The column carries the neck and both arms of a two-armed laboratory robot, about 20 kg with their loads, and stands 897 mm tall between a floor plate and a round cap 90 mm across, beyond which it should not project. Plate and cap each have four holes for M8 screws on a 68 mm circle, at 45° to the robot's front, and both arms stretched forward bend the column with 68 N m, under which hands 0.67 m out may sink by 1 mm at most. Two cables climb inside from power inlets at the back, 58 and 108 mm above the lower end; each inlet has an M16 × 1.5 thread reaching 8 mm in and a hexagon 22 mm across flats that needs a flat seat. Fifty are needed a year, for dry rooms.

Stiffness decides the section, so I use the full 90 mm. As a plain tube with a 3 mm wall it has I = 0.78 × 10⁶ mm⁴, and the hands sink 68 × 0.897 / (69 × 10⁹ × 0.78 × 10⁻⁶) × 0.67 m = 0.8 mm. The screw ports inside add to that stiffness.

An extrusion in 6063-T6 gives those ports along the whole length, with 6.8 mm cores ready for M8. The shop only saws the bar, taps 24 mm deep at both ends and drills and taps the two inlet holes. No end flanges have to be welded on.

At the back the section has a flat 42 mm from the centre. It is 32 mm wide, enough for the inlet's hexagon, and its wall is 5 mm thick, so an M16 × 1.5 thread gets just over three turns; a 3 mm wall would give two. The middle stays open for the cables. The column is anodised.

The part in FreeCAD (millimetres):

```python
"""Column."""

import math

import FreeCAD as App
import Part
from FreeCAD import Vector

CORNER_ANGLES = range(45, 360, 90)
BASE_THICK = 12
COLUMN = 90
COLUMN_TOP = 909
COLUMN_WALL, COLUMN_PCD, COLUMN_PORT, COLUMN_FLAT, COLUMN_TAP = 3, 68, 15, 42, 24
INLET_THREAD = 16
INLET_HEIGHT = {"left": 70, "right": 120}
Z = Vector(0, 0, 1)


def polar(radius, angle):
    return radius * math.cos(math.radians(angle)), radius * math.sin(math.radians(angle))


def on_circle(diameter, angles):
    return [polar(diameter / 2, a) for a in angles]


def down(z, points):
    """Places of holes or screws that enter at z and go toward -Z."""
    return [(Vector(x, y, z), Vector(0, 0, -1)) for x, y in points]


def up(z, points):
    return [(Vector(x, y, z), Vector(0, 0, 1)) for x, y in points]


def inward(y, points):
    """Places on the face at y, given as (x, z), that go toward the middle."""
    return [(Vector(x, y, z), Vector(0, -math.copysign(1, y), 0)) for x, z in points]


def holes(shape, places, diameter, depth):
    return shape.cut([Part.makeCylinder(diameter / 2, depth, p, d) for p, d in places])


def column_screws():
    return on_circle(COLUMN_PCD, CORNER_ANGLES)


def flatted_cylinder(radius, flat, length):
    """A cylinder cut off at y = flat, with its seam on the side that is cut away."""
    cylinder = Part.makeCylinder(radius, length).rotated(Vector(), Z, 90)
    return cylinder.cut(Part.makeBox(COLUMN, COLUMN, length, Vector(-COLUMN / 2, flat, 0)))


def screw_port(length):
    """A port along +X, round toward the middle and open to the outside."""
    x, r = COLUMN_PCD / 2, COLUMN_PORT / 2
    start, end = Vector(x, r, 0), Vector(x, -r, 0)
    outer = x + 20
    edges = [
        Part.Arc(start, Vector(x - r, 0, 0), end).toShape(),
        Part.LineSegment(end, Vector(outer, -r, 0)).toShape(),
        Part.LineSegment(Vector(outer, -r, 0), Vector(outer, r, 0)).toShape(),
        Part.LineSegment(Vector(outer, r, 0), start).toShape(),
    ]
    return Part.Face(Part.Wire(edges)).extrude(Vector(0, 0, length))


def column_section(length):
    """A round extrusion with four screw ports, and a flat at the back for the inlets."""
    void_radius = COLUMN / 2 - COLUMN_WALL
    void_flat = COLUMN_FLAT - COLUMN_WALL - 2
    void = flatted_cylinder(void_radius, void_flat, length)
    port = screw_port(length)
    void = void.cut([port.rotated(Vector(), Z, a) for a in CORNER_ANGLES])
    corners = [
        e for e in void.Edges
        if e.BoundBox.ZLength > length - 0.1
        and math.hypot(e.CenterOfMass.x, e.CenterOfMass.y) > void_radius - 0.1
        and 1 < abs(e.CenterOfMass.y) < void_flat - 0.1
    ]
    void = void.makeFillet(1.5, corners)

    section = flatted_cylinder(COLUMN / 2, COLUMN_FLAT, length).cut(void)
    return holes(section, up(0, column_screws()), 2 * 3.4, length)  # core of M8


length = COLUMN_TOP - BASE_THICK
part = column_section(length)
part = holes(part, up(0, column_screws()) + down(length, column_screws()), 8, COLUMN_TAP)
part = holes(part, inward(COLUMN_FLAT, [(0, z - BASE_THICK) for z in INLET_HEIGHT.values()]), INLET_THREAD, 8)

result = part
Part.show(result)
```
